- Fixed side cover of a wire feeder on a welding robot, with the strip of roof that carries the lid's hinges.
- Datum: middle of the feeder's underside; x against the wire's travel, y toward this cover, z up.
- The frame is 315 mm long. Its side lips lie at y 94.5, with M4 threads at x ±145, z 22 and 154. Its end walls reach z 195.2, their upper corners rounded to 14 mm.
- The hinged lid's edge lies at y 53.5.
- Two bought hinges lie on the roof, with M3 holes at x −138, −106, 79 and 111, y 65.
- An insulating plate lies directly under the frame.
- An 80 W motor inside must lose its heat; spatter falls from above.
- 400 a year.

Side and roof strip are one sheet of 1.5 mm steel DC01 with a single round bend. Its inner radius of 18 mm passes over the frame's rounded corners, so that edge has no seam for spatter to enter.

The roof strip ends at y 54.5, 1 mm short of the lid. Beside the two hinges, each 48 mm long, this gap alone would be open from above over 219 mm, and spatter finer than 1 mm would fall through it onto the motor. A steel strip 1 mm thick and 305 mm long, bonded under the roof from y 61 to y 48, therefore closes it from below and clears the hinges' nuts. The closed lid lies on the strip's free half, and lifts off it as it opens. The strip stops 3 mm short of each end wall of the frame, so that the cover slides on freely; the gap stays open over those 3 mm, which lie beyond the motor. At 1.5 mm the sheet is too thin for M3 threads, so the four hinge holes are sized for press-in nuts. Four plain holes take the M4 screws into the frame's lips.

Ten louvres in two columns let warm air out. Each is 56 mm long, stands out 4 mm and opens downward, so that falling spatter slides off. They are formed on the punching machine that also cuts the outline and holes, before the sheet is bent. The lower edge stays 1 mm above the insulating plate.

CAD program (CadQuery, mm):

```python
"""Feeder hood, seen from outside: x runs with the wire's travel, y up from the feeder's underside, z outward from the side's inner face, which is the brief's y 94.5."""

import cadquery as cq

CLEAR = {3: 3.4, 4: 4.5, 5: 5.5, 6: 6.6, 8: 9, 10: 11, 12: 13.5, 16: 18}
CLINCH = {3: (4.2, 6.3, 1.5), 4: (5.4, 7.9, 2), 5: (6.4, 8.7, 2)}

FEEDER_LONG = 315
FEEDER_HIGH = 197
FEEDER_ROUND = 18
SKIN_T = 1.5
SKIN_HOLES = [(x, z) for x in (-145, 145) for z in (22, 154)]
HOOD_STRIP, LID_GAP, SKIN_LOW = 22, 1, 1
GAP_STRIP = (305, 13, 1)  # length, width, thickness; bonded under the roof, with half its width beyond the edge, it closes the gap to the lid
LOUVRE, LOUVRES = (56, 9, 4), [(x, 76 + 14 * k) for x in (-8, 78) for k in range(5)]  # length, width, height
HINGE_Z = -(FEEDER_ROUND + HOOD_STRIP + LID_GAP / 2)
HINGES = [(-95, HINGE_Z), (122, HINGE_Z)]
HINGE_HOLES = (16, 11)

t, half, tall = SKIN_T, FEEDER_LONG / 2, FEEDER_HIGH - FEEDER_ROUND - SKIN_T
long, wide, high = LOUVRE
roof_edge = -FEEDER_ROUND - HOOD_STRIP

# Side, bend and roof strip
sheet = (
    cq.Workplane("YZ")
    .moveTo(SKIN_LOW, 0)
    .lineTo(tall, 0)
    .tangentArcPoint((FEEDER_ROUND, -FEEDER_ROUND))
    .lineTo(FEEDER_HIGH - t, roof_edge)
    .lineTo(FEEDER_HIGH, roof_edge)
    .lineTo(FEEDER_HIGH, -FEEDER_ROUND)
    .tangentArcPoint((-FEEDER_ROUND - t, FEEDER_ROUND + t))
    .lineTo(SKIN_LOW, t)
    .close()
    .extrude(half, both=True)
)

gap_long, gap_wide, gap_t = GAP_STRIP
sheet = sheet.union(
    cq.Workplane("XZ", origin=(0, FEEDER_HIGH - t, roof_edge))
    .rect(gap_long, gap_wide)
    .extrude(gap_t)
)

# Louvres
wedge = (
    cq.Workplane("YZ")
    .polyline([(-wide / 2, -t), (wide / 2, -t), (wide / 2, 0), (-wide / 2, high)])
    .close()
    .extrude(long / 2, both=True)
    .intersect(
        cq.Workplane("XZ")
        .polyline([(-long / 2, -t), (long / 2, -t), (long / 2, 0), (long / 2 - high, high), (high - long / 2, high), (-long / 2, 0)])
        .close()
        .extrude(wide, both=True)
    )
)
for x, y in LOUVRES:
    sheet = sheet.union(wedge.translate((x, y, t)))
for x, y in LOUVRES:
    sheet = sheet.cut(wedge.translate((x, y, 0)))

# Screw holes in the side, clinch nut holes for the hinges in the roof
sheet = sheet.cut(
    cq.Workplane("XY").pushPoints(SKIN_HOLES).circle(CLEAR[4] / 2).extrude(t)
)
leaf_holes = [(x + dx, z + HINGE_HOLES[1]) for x, z in HINGES for dx in (-HINGE_HOLES[0], HINGE_HOLES[0])]
sheet = sheet.cut(
    cq.Workplane("XZ", origin=(0, FEEDER_HIGH, 0))
    .pushPoints(leaf_holes)
    .circle(CLINCH[3][0] / 2)
    .extrude(t)
)

result = sheet
```
